- One side of a spraying drone's landing gear; it must stop the aircraft tipping on soft or uneven ground.
- Datum: the aircraft's centre at ground level; x fore and aft, y across.
- Two vertical sockets at x = ±195, y = 140. Bores are 20.15 mm and open downward, with closed ends 385.5 mm up and mouths 342.5 mm up.
- An M4 bolt crosses each socket along x, 356.5 mm up.
- A soft sleeve 4 mm thick covers the part that touches the ground.
- Ground contact at least 55 mm outboard of the sockets.
- Hard landing: 383 N at one corner.
- A bent one is replaced by the operator; mud and rain.
- 400 a year.

Two sockets and a long ground contact suggest one continuous tube: down, along the ground and up again. It needs no joints or feet, and a damaged one is cheap to replace.

I use 20 × 1.5 mm 6061 tube, bent on a mandrel in the T4 temper and then aged to T6; annealed tube would not harden by ageing alone. Every bend has the same 45 mm radius, so one bending tool makes the whole loop. The uprights stay vertical down to about 300 mm, then lean out to y = 205. That puts the contact 65 mm outboard. The tube's axis runs 14 mm above the ground to leave room for the sleeve.

The landing load can act where the lower bend ends, 45 mm along and 65 mm out from the upright, or 79 mm away. That gives 30 N m, and 81 MPa in the tube against a yield near 240 MPa. The 4.5 mm bolt holes are drilled after bending, in a jig, so that both ends match their sockets.

CAD program (FreeCAD, mm):

```python
"""Leg."""

import math

import FreeCAD as App
import Part
from FreeCAD import Vector

ARM_Z = 425
CLEAR = {2.5: 2.9, 3: 3.4, 4: 4.5, 5: 5.5, 6: 6.6}  # clearance holes
PLATE_T = 2
CLAMP_BELOW = 32
FLOOR_Z = ARM_Z - CLAMP_BELOW  # top of the drone's lower frame plate, under which the sockets hang
BELLY_Z = FLOOR_Z - PLATE_T
LEG_X, LEG_Y, SKID_Y, KNEE_Z = 195, 140, 205, 295
LEG_D, LEG_WALL, LEG_BEND_R, WRAP_D = 20, 1.5, 45, 28
BEAM_T = 2.5
SOCKET_FLOOR = 3
LEG_BOLT_DROP = 32
BEAM_Z = BELLY_Z - BEAM_T
LEG_TOP_Z = BEAM_Z - SOCKET_FLOOR


def leg_corners(top):
    """The centre line of a leg loop, from one end at the height top to the other."""
    half = [(LEG_X, LEG_Y, top), (LEG_X, LEG_Y, KNEE_Z), (LEG_X, SKID_Y, WRAP_D / 2)]
    return [*((-x, y, z) for x, y, z in half), *reversed(half)]


def bent_wire(corners, radius):
    """A wire through the corners, each inner corner rounded to the radius."""
    points = [Vector(*c) for c in corners]
    edges = []
    start = points[0]
    for before, corner, after in zip(points, points[1:], points[2:]):
        u = (before - corner).normalize()
        v = (after - corner).normalize()
        half_angle = u.getAngle(v) / 2
        setback = radius / math.tan(half_angle)
        bisector = (u + v).normalize()
        arc_start = corner + u * setback
        arc_mid = corner + bisector * (radius / math.sin(half_angle) - radius)
        arc_end = corner + v * setback
        edges.append(Part.LineSegment(start, arc_start).toShape())
        edges.append(Part.Arc(arc_start, arc_mid, arc_end).toShape())
        start = arc_end
    edges.append(Part.LineSegment(start, points[-1]).toShape())
    return Part.Wire(edges)


def leg_tube(top, outer, inner):
    corners = leg_corners(top)
    path = bent_wire(corners, LEG_BEND_R)

    def rod(diameter):
        profile = Part.Wire(Part.makeCircle(diameter / 2, Vector(*corners[0])))
        return path.makePipeShell([profile], True, False)

    return rod(outer).cut(rod(inner))


leg = leg_tube(LEG_TOP_Z, LEG_D, LEG_D - 2 * LEG_WALL)
for x in (-LEG_X, LEG_X):
    leg = leg.cut(Part.makeCylinder(CLEAR[4] / 2, 2 * LEG_D,
                                    Vector(x - LEG_D, LEG_Y, BEAM_Z - LEG_BOLT_DROP), Vector(1, 0, 0)))

result = leg
Part.show(result)
```
